At the elbow of a robot's fixed arm, a forearm bar and an upper-arm tube must be held apart and kept at a set angle.

- The bar is 5 mm steel. The tube is pressed flat there, 26.6 mm wide and 6 mm thick. Their faces are parallel, 20 mm apart.
- An M8 screw on the elbow's axis clamps the joint.
- A 6 mm steel dowel, parallel to the screw and 11 mm from it, passes through bar, spacer and tube. It must stay in the spacer when the arm is taken apart.
- Leaning on the hand with 100 N, 312 mm from the elbow, twists the joint with 31 N m.
- A sensor lead passes 22 mm from the axis; keep everything within 18 mm of the axis.
- Two per robot, 2,000 a year.

This is a round, drilled piece, so it is turned from 6061-T6 bar of its finished diameter, parted off and faced to 20 mm. The dowel's hole is reamed afterwards in a jig.

The 32 mm diameter covers the flattened tube's full width, so the screw clamps broad faces and the forearm stands square. It leaves the lead free. The bore is 8.4 mm, an easy fit on the M8.

The dowel, not friction, sets the angle. At 11 mm from the axis it carries 31 / 0.011 = 2.8 kN, or 100 MPa of shear in a 6 mm pin. Bar and tube push it in opposite directions, 25 mm apart, so it tries to tilt in the spacer with 70 N m. Over 20 mm of hole that is 6 × 70 N m / (6 × 20²) = 175 MPa at the ends, below the 240 MPa at which 6061-T6 yields. The hole is reamed for a press fit, so the dowel stays in place. It leaves 2 mm of metal outside and 3.8 mm toward the bore.

Outer edges have 0.5 mm chamfers.

The model, in CadQuery:

```python
"""Elbow spacer."""

import cadquery as cq

SPACER_D = 32
SPACER_L = 20
DOWEL_D = 6
DOWEL_R = 11

result = (
    cq.Workplane("XY")
    .circle(SPACER_D / 2)
    .extrude(SPACER_L)
    .faces("<Z or >Z")
    .edges()
    .chamfer(0.5)
    .faces(">Z")
    .workplane(origin=(0, 0, SPACER_L))
    .hole(8.4)
    .pushPoints([(DOWEL_R, 0)])
    .hole(DOWEL_D)
)
```
